An air cylinder that swings an arm or a gate needs a fixed point to push from, and sixty of these points are made a year. This part holds the cylinder's rear pin 43.65 mm out from the flat face of a steel bracket, with the pin parallel to that face. The pin is 12 mm in diameter and sits in a fork whose slot is 17 mm wide and reaches 26 mm from the pin's centre toward the cylinder. The cylinder pushes or pulls with up to 1,080 N, within about 15° of the bracket's face, and rocks slowly on the pin in a dry hall.

The force runs nearly along the bracket, so the part is a short cantilever with a 43.65 mm lever. I cut it from 15.88 mm S235 plate, which fills the 17 mm fork with 1.1 mm to spare and welds straight to the bracket.

It is 38 mm wide at the root and tapers to 28 mm at the end. At the root 1,080 N × 43.65 mm gives 47 N m, and the section modulus is 15.88 × 38² / 6 = 3,820 mm³, so the stress is 12 MPa. The end is cut square, 14 mm past the pin. Its corners reach 19 mm from the pin's centre and stay clear of the slot's root at 26 mm as the fork rocks.

The laser cuts the outline, and the 12 mm hole is reamed, with a 0.5 mm lead-in for the pin. Pressure in the hole is 1,080 / (12 × 15.88) = 5.7 MPa, low enough to run without a bush.

The model, in CadQuery:

```python
"""Anchor lug. The origin is on the pin's axis, at the plate's lower face; the bracket's face is at x = -43.65."""

import cadquery as cq

PLATE_6 = 6.35
PLATE_16 = 15.88
LEAD = 0.5  # lead-in chamfers
WIDTH = 1650
PIVOT_X = 860
LEG_FACE = WIDTH / 2 - PIVOT_X
BRACKET_FACE = LEG_FACE + PLATE_6
ANCHOR_X, ANCHOR_WIDTH, EYE = 15, 38, 14
CLEVIS_PIN = 12

root = BRACKET_FACE - ANCHOR_X
lug = (
    cq.Workplane("XY")
    .polyline([(root, -ANCHOR_WIDTH / 2), (EYE, -EYE), (EYE, EYE), (root, ANCHOR_WIDTH / 2)])
    .close()
    .extrude(PLATE_16)
    .edges("|Z")
    .fillet(2)
    .faces(">Z")
    .workplane(origin=(0, 0, PLATE_16))
    .cskHole(CLEVIS_PIN, CLEVIS_PIN + 2 * LEAD, 90)
)

result = lug
```
